- Seals a flat panel, with switch and sockets on it, to the side of a plastic battery box against rain and water jets (IP65).
- Datum: the panel's centre.
- Panel: aluminium, 76 × 62 mm, 2 mm thick, corners of 4 mm radius, in a recess 0.3 mm larger all round.
- Opening in the box behind it: 60 × 46 mm, corners of 5 mm radius. The panel's parts reach through it.
- Four screws at the corners of a 66 × 52 mm rectangle. Round each, the box has a raised land, 5.6 mm across and 1 mm high, on which the panel seats.
- The panel is opened now and then for service.
- -20 to 55 °C, outdoors.
- 100 a year.

Because the panel seats on the lands, the gap for the seal is always 1 mm, however hard the screws are turned. That suits a soft material squeezed to a known height. Closed-cell EPDM foam of 1.5 mm is pressed by a third. It takes up the roughness of the plastic and lets no water through its cells.

The outline follows the panel, and the window follows the opening, which leaves a frame 8 mm wide along the sides.

The holes for the lands are 5.8 mm, 0.2 mm over them, so the lands also hold the gasket in place while the panel goes on. Between each hole and the window's corner 3.4 mm of foam remains. The seal thus runs unbroken inside the screws, and water that creeps along a thread stays outside it.

It is cut from sheet on the laser in one piece, without joints at the corners.

CAD program (build123d, mm):

```python
"""Panel gasket."""

import math
from build123d import *

GASKET_T = 1.5
LAND_D = 5.6
PANEL = (76, 62)
PANEL_SCREWS = (66, 52)


def polar(r, angle):
    return r * math.cos(math.radians(angle)), r * math.sin(math.radians(angle))


def outline(*spots, on=Plane.XY):
    """A sketch through spots, anticlockwise: a corner (x, y), a rounded corner (x, y, r), or a lobe ((x, y), r) round a centre; r < 0 is a bay."""
    lobes = [(Vector(*s[0]), s[1]) if isinstance(s[0], tuple) else (Vector(*s[:2]), 0) for s in spots]
    ways = [Vector(*polar(1, math.degrees(math.atan2((b - a).Y, (b - a).X) + math.asin((ra - rb) / (b - a).length)))) for (a, ra), (b, rb) in zip(lobes, lobes[1:] + lobes[:1])]
    arcs = []
    for spot, (centre, r), come, go in zip(spots, lobes, ways[-1:] + ways[:-1], ways):
        if r:
            arcs.append((centre + Vector(come.Y, -come.X) * r, centre + Vector(go.Y, -go.X) * r, come))
        else:
            back = spot[2] * math.tan(math.radians(come.get_angle(go)) / 2) if len(spot) == 3 else 0
            arcs.append((centre - come * back, centre + go * back, come))
    with BuildSketch(on) as sketch:
        with BuildLine():
            for (start, end, way), following in zip(arcs, arcs[1:] + arcs[:1]):
                if (end - start).length > 1e-6:
                    TangentArc(start, end, tangent=way)
                Line(end, following[0])
        make_face()
    return sketch.sketch


def oblong(x0, x1, y0, y1, r=0, on=Plane.XY):
    return outline((x0, y0, r), (x1, y0, r), (x1, y1, r), (x0, y1, r), on=on)


def discs(d, *centres, on=Plane.XY):
    with BuildSketch(on) as sketch:
        with Locations(*(centres or [(0, 0)])):
            Circle(d / 2)
    return sketch.sketch


def level(z):
    return Plane.XY.offset(z)


def grid(size, centre=(0, 0)):
    return [(centre[0] + i * size[0] / 2, centre[1] + j * size[1] / 2) for i in (-1, 1) for j in (-1, 1)]


def centred(size, centre=(0, 0), play=0, r=0, z=0):
    return oblong(*(c + side * (s / 2 + play) for c, s in zip(centre, size[:2]) for side in (-1, 1)), r, on=level(z))


PANEL_WINDOW = (60, 46)

with BuildPart() as part:
    extrude(centred(PANEL, r=4), GASKET_T)
    extrude(centred(PANEL_WINDOW, r=5), GASKET_T, mode=Mode.SUBTRACT)
    extrude(discs(LAND_D + 0.2, *grid(PANEL_SCREWS)), GASKET_T, mode=Mode.SUBTRACT)

result = part.part
```
